A motor beside the axle of a small rover wheel drives it through one pair of gears. Design the large one. Depths run rearward from the spacer on which it seats.

- The pinion is aluminium: 20 teeth, module 0.8, 20°, 38 mm from the axle, with its teeth from depth 3.0 to 11.5.
- The shaft is 8 mm with two flats 5.96 mm apart, and ends at depth 11.3. An M3 screw with a 9 mm washer clamps the gear against the spacer, and must not bottom on the shaft.
- The case leaves a radius of 31.8 mm.
- Torque at the axle is 1.4 N m at most, in both directions, and its speed 27 rpm at most.
- It should be light and quiet. Five are needed a year.

The centre distance settles the teeth: 2 × 38 / 0.8 − 20 = 75, a ratio of 3.75. The tips then lie at 30.8 mm, with 1 mm to the case.

Acetal against aluminium runs quietly. The teeth are 8 mm wide. At 1.4 N m they carry 47 N, so 47 / (8 × 0.8 × 0.43) = 17 MPa. A blank is turned, its bore with two flats is milled, and the teeth are hobbed on that bore so that they run true.

A 16 mm hub, 3.5 mm long, brings the teeth level with the pinion's and makes the bore 11.5 mm long. That is 0.2 mm more than the shaft's end, so the washer clamps the gear. The bore's corners are relieved, because a round cutter cannot make them sharp.

To save mass, a recess 5.5 mm deep leaves a 2.5 mm web, and six 12 mm holes go through it. A 3 mm rim stays under the tooth roots.

CAD program (CadQuery, mm):

```python
"""Drive gear. Origin at the front of its hub."""

import math
import cadquery as cq

MODULE = 0.8
PRESSURE_ANGLE = 20
THINNING = 0.1  # off each tooth, so 0.2 of backlash in a mesh
SHAFT_D = 8
END_FLATS = 6  # across the two flats of the gear's bore
END_RELIEF = 2.6
DRIVE_TEETH = 75
DRIVE_FACE = 8
DRIVE_HUB = (16, 3.5)
DRIVE_RECESS = (10.5, 26, 5.5)  # from and to radius, depth
DRIVE_HOLES = (6, 12)  # number and diameter


def polar(radius, angle):
    return radius * math.cos(math.radians(angle)), radius * math.sin(math.radians(angle))


def toothed(teeth, inner, outer, thicker, plane, start=0):
    """An outline of involute teeth between two radii, the first tooth at the angle start."""
    pitch = MODULE * teeth / 2
    base = pitch * math.cos(math.radians(PRESSURE_ANGLE))

    def involute(radius):
        roll = math.acos(base / radius)
        return math.tan(roll) - roll

    def half(radius):
        return math.degrees((math.pi * MODULE / 2 + thicker) / (2 * pitch) + involute(pitch) - involute(radius))

    step = 360 / teeth
    outline = cq.Workplane(plane).moveTo(*polar(inner, start - half(inner)))
    for a in (start + k * step for k in range(teeth)):
        outline = (
            outline.threePointArc(polar(pitch, a - half(pitch)), polar(outer, a - half(outer)))
            .threePointArc(polar(outer, a), polar(outer, a + half(outer)))
            .threePointArc(polar(pitch, a + half(pitch)), polar(inner, a + half(inner)))
            .threePointArc(polar(inner, a + step / 2), polar(inner, a + step - half(inner)))
        )
    return outline.close()


def two_flats(d, across, relief, length):
    """A bore with two flats, relieved in its corners for the cutter."""
    slots = (
        cq.Workplane("XY")
        .rarray(across - relief, 1, 2, 1)
        .slot2D(math.sqrt(d**2 - across**2) + relief, relief, 90)
        .extrude(length)
    )
    return (
        cq.Workplane("XY")
        .circle(d / 2)
        .extrude(length)
        .intersect(cq.Workplane("XY").rect(across, 2 * d).extrude(length))
        .union(slots)
    )


pitch, length = MODULE * DRIVE_TEETH / 2, DRIVE_HUB[1] + DRIVE_FACE
inner, outer, depth = DRIVE_RECESS

teeth = toothed(
    DRIVE_TEETH, pitch - 1.25 * MODULE, pitch + MODULE, -THINNING, cq.Plane.XY(origin=(0, 0, DRIVE_HUB[1]))
).extrude(DRIVE_FACE)
recess = cq.Workplane("XY", origin=(0, 0, length)).circle(outer).circle(inner).extrude(-depth)
holes = (
    cq.Workplane("XY")
    .polarArray((inner + outer) / 2, 0, 360, DRIVE_HOLES[0])
    .circle(DRIVE_HOLES[1] / 2)
    .extrude(length)
)

result = (
    cq.Workplane("XY")
    .circle(DRIVE_HUB[0] / 2)
    .extrude(DRIVE_HUB[1])
    .union(teeth)
    .cut(recess)
    .cut(holes)
    .cut(two_flats(SHAFT_D, END_FLATS, END_RELIEF, length))
)
```
